- Shuts an AAA cell into a toy so that only a screwdriver frees it.
- Datum: top of the bay's side walls, midway across the bay and 28.7 mm from its port end; y along the cell, z up.
- Bay: 11.2 mm wide inside, 13.8 outside, y = -28.7 to 21.6. The recess for the cover is 1.2 deep.
- Port end wall: a pocket 7.6 wide, y = -32.8 to -30.2, with its roof at z = 0.15. From there to the bay the wall is notched, as wide, down to z = -1.5.
- Starboard end wall: cut 8.7 wide down to z = -2.4, from the bay to the screw's boss.
- Screw: 2.2 x 8 pan head, necked to 1.6 over 2 mm, at y = 27.8. Its boss has its top at z = -2.4. The screw must stay with the cover.
- Largest cell: 10.5 mm across, top at z = -3.85. Contact plates at both ends of the bay reach z = -3.2.
- Load: 20 N outward pull at the middle.
- 100,000 a year.

Pulled outward, the cover is a beam held only at its ends, about 59 mm apart. A 1.2 mm plate alone has a second moment of 2 mm⁴. Two spines underneath, 1.2 thick and 4.5 deep, lie either side of the cell's crown and raise it to about 73. At 20 N the moment is 295 N·mm and the stress 295 x 4 / 73 = 16 MPa, well inside what ABS bears. Over the contacts the spines are only 2.2 deep.

A 7 mm tongue reaches 2.1 mm under the end wall's roof; one screw holds the other end. Its hole is 1.85 mm: the thread is driven through once, then the 1.6 neck hangs free and the screw cannot fall out.

Three cross ribs centre the cover in the bay and end 0.1 mm above the largest cell, so it cannot jump out of place. I injection mould it in ABS, parted at the underside.

The model, in CadQuery:

```python
"""Battery cover. Its z starts at the rim of the bay."""

import cadquery as cq

DRAFT = 0.6  # on walls, ribs and bosses
RIB_T, STOUT_RIB_T, BLEND_R = 1, 1.2, 0.5
SCREW_HEAD_ROOM = 4.6
EAR_FLOOR = 1.5
HOLDER_H = 17.8
BAY_HALF, BAY_WALL, BAY_ENDS, BAY_END_WALL = 6.9, 1.3, (-28.7, 21.6), 1.2
CELL_D = 10.3
CELL_Z = 7.4
CONTACT_BACK = 0.3
COVER_T, COVER_SCREW_Y, COVER_EAR_D, COVER_EAR_H, COVER_RIBS, TONGUE_W, TONGUE_L = 1.2, 27.8, 8.4, 3.6, (-22, -4, 14), 7, 2.3
COVER_BLEND_R, COVER_EDGE_R = 2, 0.4
SPINE_X, SPINE_H, SPINE_END_H = 3.6, 4.5, 2.2  # two ribs along the cover, either side of the cell
DOOR_HOLE_D = 1.85
COVER_Z = HOLDER_H - COVER_T
BAY_INSIDE = BAY_HALF - BAY_WALL
COVER_ENDS = (BAY_ENDS[0] - BAY_END_WALL - 0.3, BAY_ENDS[1] + BAY_END_WALL)
CONTACT_Y = (BAY_ENDS[0] + CONTACT_BACK, BAY_ENDS[1] - CONTACT_BACK)


def cover_plan(half):
    """The battery cover's strip and the ear that blends into it."""
    ear, port_end, starboard_end = COVER_EAR_D / 2, COVER_ENDS[0] + 0.2, COVER_ENDS[1] - 0.2
    r, blend = BLEND_R, COVER_BLEND_R
    return (
        cq.Workplane("XY")
        .moveTo(r - half, port_end)
        .hLineTo(half - r)
        .tangentArcPoint((r, r))
        .vLineTo(starboard_end - r)
        .tangentArcPoint((-r, r))
        .hLineTo(ear + blend)
        .tangentArcPoint((-blend, blend))
        .vLineTo(COVER_SCREW_Y)
        .tangentArcPoint((-2 * ear, 0))
        .vLineTo(starboard_end + blend)
        .tangentArcPoint((-blend, -blend))
        .hLineTo(r - half)
        .tangentArcPoint((-r, -r))
        .vLineTo(port_end + r)
        .tangentArcPoint((r, -r))
        .close()
    )


port_end = COVER_ENDS[0] + 0.2

start, end = BAY_ENDS[0] + 0.4, COVER_SCREW_Y - COVER_EAR_D / 4 - 0.5
# shallower over the contacts
deep, shallow = (CONTACT_Y[0] + SPINE_H - SPINE_END_H, CONTACT_Y[1] - SPINE_H), CONTACT_Y[1] - SPINE_END_H
spine_side = (
    cq.Workplane("YZ")
    .polyline([
        (start, 0), (start, -SPINE_END_H), (deep[0], -SPINE_H), (deep[1], -SPINE_H),
        (shallow, -SPINE_END_H), (end, -SPINE_END_H), (end, 0),
    ])
    .close()
    .extrude(RIB_T, both=True)
)
spine = (
    cq.Workplane("XY")
    .center(0, (start + end) / 2)
    .rect(STOUT_RIB_T, end - start)
    .extrude(-SPINE_H, taper=DRAFT)
    .intersect(spine_side)
)

cover = cover_plan(BAY_HALF).extrude(COVER_T, taper=3).faces(">Z").edges().fillet(COVER_EDGE_R)
cover = cover.union(spine.translate((-SPINE_X, 0, 0))).union(spine.translate((SPINE_X, 0, 0)))

ear = (
    cq.Workplane("XY", origin=(0, COVER_SCREW_Y, 0))
    .circle(COVER_EAR_D / 2)
    .extrude(COVER_T - COVER_EAR_H, taper=DRAFT)
)
screw_top = cq.Workplane("XY", origin=(0, COVER_SCREW_Y, COVER_T))
head_room = screw_top.circle((SCREW_HEAD_ROOM + 0.4) / 2).extrude(EAR_FLOOR - COVER_EAR_H, taper=DRAFT)
screw_hole = screw_top.circle(DOOR_HOLE_D / 2).extrude(-COVER_EAR_H)
cover = cover.union(ear).cut(head_room).cut(screw_hole)

tongue = (
    cq.Workplane("XY")
    .center(0, port_end + TONGUE_L / 2)
    .rect(TONGUE_W, 3 * TONGUE_L)
    .extrude(-COVER_T, taper=3)
)
# they centre the cover and keep the cell down
ribs = (
    cq.Workplane("XY")
    .pushPoints([(0, y) for y in COVER_RIBS])
    .rect(2 * BAY_INSIDE - 0.3, STOUT_RIB_T)
    .extrude(CELL_Z + CELL_D / 2 + 0.3 - COVER_Z, taper=DRAFT)
)

result = cover.union(tongue).union(ribs)
```
